A wire feeder rides behind a welding robot's elbow. This bracket is the shelf it stands on. Datum: rear face of the elbow's mounting plate, at the height of the feeder's underside; x rearward, y left, z up; mm.

- Feeder: flat underside from x 57 to 272, M6 threads at x 97 and 217, y −10 and 60. It loads the bracket with 100 N at x 165, y 26.
- Mounting plate: steel, 8 thick, upright, from y −51 to 100. It reaches down to z −90 left of y −6, but only to −48 on the right, where a stop needs room. The bracket is carried by this plate alone.
- The elbow swings fast and tilts the feeder; the shelf must not quiver, since that disturbs the wire.
- Spatter. 400 a year.

Strength is easy; stiffness is not. A flat 5 mm shelf, 111 mm wide, would sag 100 × 165³ / (3 × 210,000 × 1,156) ≈ 0.6 mm under the feeder and swing at about 20 Hz. So both long edges are bent down, and the shelf becomes a channel.

The legs are deepest at the plate, where the moment of 16.5 N m is greatest. The left one is 85 mm deep there, measured from the shelf's top, and the right one 44, which fits above the stop. Both taper to 35 mm at the rear. The left leg alone would see 16,500 / (5 × 85² / 6) ≈ 3 MPa.

One laser-cut blank of S355 with two bends gives the whole shape, at an inside radius of 10 mm. The shelf is 242 mm long and has four 6.6 mm holes for the feeder's screws, put in from below. Its front edges end flush and are welded to the plate. Then both are painted black.

CAD program (CadQuery, mm):

```python
"""Feeder bracket.

Here x runs forward, not rearward as in the brief, and the mounting plate's rear face lies at x = -83.
z = 0 is the shelf's underside, so the feeder stands at z = 5; y is the brief's.
"""

import math
import cadquery as cq

CENTRE = (0, 0)
CLEAR = {3: 3.4, 4: 4.5, 5: 5.5, 6: 6.6, 8: 9, 10: 11, 12: 13.5, 16: 18.5, 20: 22}
WIDE_BEND = 2  # inside radius in S355, in thicknesses


def polar(radius, angle, about=CENTRE):
    return about[0] + radius * math.cos(math.radians(angle)), about[1] + radius * math.sin(math.radians(angle))


def grid(us, vs):
    return [(u, v) for u in us for v in vs]


FEEDER_PAD = -75
FEEDER_T = 5
FEEDER_FOOT_T = 8
FEEDER_SCREWS = grid((-180, -300), (-10, 60))

SHELF_BACK, SHELF_FRONT, SHELF_SIDES = -325, FEEDER_PAD - FEEDER_FOOT_T, (-31, 80)
GUSSET = SHELF_FRONT - SHELF_BACK

inside = WIDE_BEND * FEEDER_T
outside = inside + FEEDER_T
right, left = (SHELF_SIDES[0], -inside), (SHELF_SIDES[1], -inside)  # bend centres (y, z)

# The shelf with its two bends
shelf = (
    cq.Workplane("YZ", origin=(SHELF_BACK, 0, 0))
    .moveTo(*polar(outside, 180, right))
    .threePointArc(polar(outside, 135, right), polar(outside, 90, right))
    .lineTo(*polar(outside, 90, left))
    .threePointArc(polar(outside, 45, left), polar(outside, 0, left))
    .lineTo(*polar(inside, 0, left))
    .threePointArc(polar(inside, 45, left), polar(inside, 90, left))
    .lineTo(*polar(inside, 90, right))
    .threePointArc(polar(inside, 135, right), polar(inside, 180, right))
    .close()
    .extrude(GUSSET)
)
screw_holes = cq.Workplane("XY").pushPoints(FEEDER_SCREWS).circle(CLEAR[6] / 2).extrude(FEEDER_T)

# The deep gusset, on the +y side
y = SHELF_SIDES[1] + outside
deep_flange = (
    cq.Workplane("XZ", origin=(0, y, 0))
    .polyline([
        (SHELF_BACK, -inside),
        (SHELF_FRONT, -inside),
        (SHELF_FRONT, -inside - 70),
        (SHELF_FRONT - 45, -inside - 70),
        (SHELF_BACK, -inside - 20),
    ])
    .close()
    .extrude(FEEDER_T)
    .edges(cq.selectors.NearestToPointSelector((SHELF_FRONT - 45, y - FEEDER_T / 2, -inside - 70)))
    .fillet(8)
    .edges(cq.selectors.NearestToPointSelector((SHELF_BACK, y - FEEDER_T / 2, -inside - 20)))
    .fillet(2)
)

# The shallow flange, on the -y side
y = SHELF_SIDES[0] - inside
shallow_flange = (
    cq.Workplane("XZ", origin=(0, y, 0))
    .polyline([
        (SHELF_FRONT, -inside),
        (SHELF_BACK, -inside),
        (SHELF_BACK, -inside - 20),
        (SHELF_FRONT, -inside - 29),
    ])
    .close()
    .extrude(FEEDER_T)
    .edges(cq.selectors.NearestToPointSelector((SHELF_BACK, y - FEEDER_T / 2, -inside - 20)))
    .fillet(2)
)

result = shelf.cut(screw_holes).union(deep_flange).union(shallow_flange)
```
